The rotary handle of a wall-mounted motor starter is fixed to the front of a flat, painted door. Water can get inside the handle's hollow plate, and this part must keep it out of the holes in the door.

- Holes in the door: one of 11 mm for the spindle, and four of 3.4 mm at the corners of a 48 mm square centred on it.
- Passing through: a 10.1 mm spindle, which turns, and four 2.9 mm screws. An O-ring in the handle plate keeps water from running in along the spindle.
- Handle plate: its hollow is 61.4 mm square at the door, with 1.5 mm corner radii. Inside it, one boss of 16.9 mm round the spindle and four of 6.4 mm round the screws end 1.4 mm from the door. Only these press on the seal.
- The plate's rim must still sit on the door.
- IP65, in air from -20 to +40 °C.
- 2,000 a year, fitted by hand.

Five holes need sealing, and five loose rings would be slow to place by hand. One foam sheet covers them all, and a steel-rule die cuts its outline and holes in one stroke.

The sheet is 60 mm square, so it drops into the 61.4 mm hollow with 0.7 mm to spare on each side. The hollow then keeps its holes in line with the bosses, and the rim of the plate still reaches the door.

It is closed-cell EPDM foam, since water would seep through open cells, and EPDM stays springy at -20 °C. It is 2 mm thick. The bosses stop 1.4 mm from the door, so they squeeze it by 0.6 / 2 = 30%. Soft foam takes that with little force from the small screws; the rest of the sheet lies loose.

The centre hole is 11 mm, which clears the turning spindle and leaves a ring 2.9 mm wide under the large boss. The screw holes are 3.2 mm, leaving 1.6 mm under each small one.

The part in FreeCAD (millimetres):

```python
"""Handle gasket."""

import FreeCAD as App
import Part
from FreeCAD import Vector

HANDLE_FOAM = 2
SPINDLE = 10
HANDLE_PLATE = 65
HANDLE_GASKET = HANDLE_PLATE - 5
HANDLE_SCREWS = [(x, y) for x in (-24, 24) for y in (-24, 24)]
CLEAR = 3.2


def block(w, h, z0, z1, r):
    box = Part.makeBox(w, h, z1 - z0, Vector(-w / 2, -h / 2, z0))
    upright = [e for e in box.Edges if e.BoundBox.ZLength > (z1 - z0) / 2]
    return box.makeFillet(r, upright)


def hole(d, z0, z1, at=(0, 0)):
    return Part.makeCylinder(d / 2, z1 - z0 + 2, Vector(at[0], at[1], z0 - 1))


gasket = block(HANDLE_GASKET, HANDLE_GASKET, 0, HANDLE_FOAM, r=2)
gasket = gasket.cut(hole(SPINDLE + 1, 0, HANDLE_FOAM))
for at in HANDLE_SCREWS:
    gasket = gasket.cut(hole(CLEAR, 0, HANDLE_FOAM, at))

result = gasket
Part.show(result)
```
